The rear cover of a small camera closes the housing and clamps the circuit board inside. In mm, with depth from the camera's front and x, y from its axis, the housing ends at 30.8 with a 34.4 x 35 outline, 6.5 corners and 1.5 walls. The board's rear face is at 14.4; screws pass it at ±(12, 5.6) into bosses in front. An upright USB-C socket centred at y = −10.8 has its mouth at 29.4 and must accept a plug body of 12.35 x 6.5. A cell of 17 x 20 x 9 is stuck inside the cover at y = 4.2, beside a charge lamp at x = −12.7, y = 6.7, which shines out of a pinhole in the housing's side at y = 7.7, 28.6 deep. The whole camera may be 36 long. Children plug it in daily; 2,000 a year.

Two hollow posts do the clamping. They run from the cover to the board's rear face, and the screws sink down inside them onto 1.2 mm seats, so 6 mm screws reach the front bosses from outside. The cover stops 0.2 mm short of the housing's edge, which makes sure that the posts tighten on the board before the rims meet. A spigot of eight short ribs, with 0.15 mm of clearance, lines up the two outlines. Between the ribs the 0.2 mm gap is open, so a little of the charge lamp's red light may show there, which does no harm.

The outside is at 34.2 mm, so the USB-C mouth lies 4.8 mm deep. A well of at least 12.6 x 6.8 mm lets the plug's body follow it in, and its walls then limit how far a jerked cable can tilt the plug. They don't aim it: a USB-C plug's tip stands 6.65 mm out of its body, so it meets the socket 1.85 mm before the body enters the well.

The cell lies on the flat inner floor. A 0.9 mm fence keeps it off the charge lamp. I mould the cover in ABS with a 1.5 mm rear wall; the cavity reaches into the posts and the well, so they are cored. A continuous spigot 1.05 mm thick would need a solid rim of 2.7 mm under it, 1.8 times the rear wall, and a 1.2 mm fence would be 80% of that wall, so both would show sink marks outside. The sides are therefore 1.5 mm thick, and the spigot's ribs stand square to them, two on each side. Ribs and fence are 0.9 mm thick at the root, 60% of the wall, which is the usual limit. The housing's roof is relieved by 0.3 mm between x = ±10.7 for its button, so the upper ribs stand outside that. The thinner sides leave slots 0.6 mm wide beside the posts and 0.7 mm beside the well; they are only 1.7 mm deep, so the mould's steel in them is not frail.

CAD program (build123d, mm):

```python
"""Camera back; z = 0 is the camera's front, and depth runs towards -z."""

import math
from build123d import *

DRAFT = 1.0
FINE_DRAFT = 0.5
SMALL_CLEAR_D = 2.0
LEAD_IN = 0.8
USB_WINDOW = (12.6, 6.8)  # passes a USB-C plug's 12.35 x 6.5 overmould
USB_SIZE = (8.94, 6.8, 3.26)
CAM_W, CAM_H, CAM_L, CAM_R, CAM_WALL, CAM_BACK_L = 34.4, 35.0, 34.2, 6.5, 1.5, 3.4
CAM_SEAM, CAM_SEAM_GAP = CAM_BACK_L - CAM_L, 0.2
PINHOLE_AT = (7.7, -28.6)
CAM_BOARD_Z = -14.4
CAM_SCREWS, CAM_SCREW_SEAT = [(s * 12.0, s * 5.6) for s in (-1, 1)], CAM_BOARD_Z - 1.2
CAM_CELL = (17.0, 20.0, 9.0)
CAM_POST_D = 6.2
CAM_RIB_T = 0.9  # 60% of the wall, so that no sink marks show outside
CAM_USB_Y, CAM_USB_L = -10.8, 15.0  # upright USB-C receptacle
BASE = (Align.CENTER, Align.CENTER, Align.MIN)
CUT = Mode.SUBTRACT


def lean(height, angle=DRAFT):
    """How far a drafted wall leans over a height."""
    return abs(height) * math.tan(math.radians(angle))


def prism(outline, z0, z1, taper=DRAFT, mode=Mode.ADD):
    """Extrudes an outline from z0 to z1; it narrows on the way by its draft."""
    faces = [face if face.normal_at().Z > 0 else -face for face in outline.faces()]
    solid = extrude(Sketch(faces), amount=abs(z1 - z0), taper=taper, mode=Mode.PRIVATE)
    add((solid if z1 > z0 else solid.mirror(Plane.XY)).moved(Pos(0, 0, z0)), mode=mode)


def pegs(places, d, z0, z1, taper=FINE_DRAFT, mode=Mode.ADD):
    """Round bosses or holes, d across at z0, that narrow towards z1."""
    with Locations(*[Location((x, y, z0), (0 if z1 > z0 else 180, 0, 0)) for x, y in places]):
        if taper:
            Cone(d / 2, d / 2 - lean(z1 - z0, taper), abs(z1 - z0), align=BASE, mode=mode)
        else:
            Cylinder(d / 2, abs(z1 - z0), align=BASE, mode=mode)


def holes(places, d, z0, z1):
    pegs(places, d, z0, z1, 0, CUT)


def pads(places, length, width, radius=0.0):
    """Rectangles with round corners."""
    with BuildSketch() as outline:
        with Locations(*places):
            RectangleRounded(length, width, radius) if radius else Rectangle(length, width)
    return outline.sketch


def camera_outline(inset=0.0):
    return pads([(0, 0)], CAM_W - 2 * inset, CAM_H - 2 * inset, CAM_R - inset)


def charging_well(grown=0.0):
    """In the back, for the charging plug"""
    return pads([(0, CAM_USB_Y)], USB_WINDOW[0] + 2 * grown, USB_WINDOW[1] + 2 * grown, 2.0 + grown)


floor, mouth = CAM_WALL - CAM_L, CAM_BOARD_Z - CAM_USB_L
with BuildPart() as back:
    prism(camera_outline(), CAM_SEAM - CAM_SEAM_GAP, -CAM_L, DRAFT)
    fillet(back.edges().group_by(Axis.Z)[0], 1.2)
    # Spigot, of which the hollow leaves eight ribs square to the sides; the upper ones clear the relief in the housing's roof
    prism(camera_outline(CAM_WALL + 0.15), CAM_SEAM - CAM_SEAM_GAP, CAM_SEAM + 1.2, 2)
    with BuildPart(mode=CUT):
        prism(camera_outline(CAM_WALL), CAM_SEAM + 1.2, floor, FINE_DRAFT)
        prism(pads([(x, y) for x in (-15, 15) for y in (-10, 10)], 3, CAM_RIB_T), floor, CAM_SEAM + 1.2, FINE_DRAFT, CUT)
        prism(pads([(x, y) for x in (-11.5, 11.5) for y in (-15, 15)], CAM_RIB_T, 3), floor, CAM_SEAM + 1.2, FINE_DRAFT, CUT)
    # Two hollow posts whose chamfered tips clamp the board
    with PolarLocations(0, 2):
        pegs(CAM_SCREWS[1:], CAM_POST_D, floor, CAM_BOARD_Z)
    chamfer(back.edges().group_by(Axis.Z)[-1], LEAD_IN)
    pegs(CAM_SCREWS, 3.9, -CAM_L, CAM_SCREW_SEAT, mode=CUT)
    holes(CAM_SCREWS, SMALL_CLEAR_D, CAM_SCREW_SEAT, CAM_BOARD_Z)
    # A fence between the cell and the charge lamp, which shines out of the pinhole
    prism(pads([(-CAM_CELL[0] / 2 - 1.1, PINHOLE_AT[0])], CAM_RIB_T, 9), floor, PINHOLE_AT[1] + 3.5)
    prism(charging_well(1.1), floor, mouth + 1.2)
    prism(charging_well(0.1), -CAM_L, mouth, mode=CUT)
    prism(pads([(0, CAM_USB_Y)], USB_SIZE[0] + 0.4, USB_SIZE[2] + 0.4, 1.5), mouth, mouth + 1.2, 0, CUT)

result = back.part
```
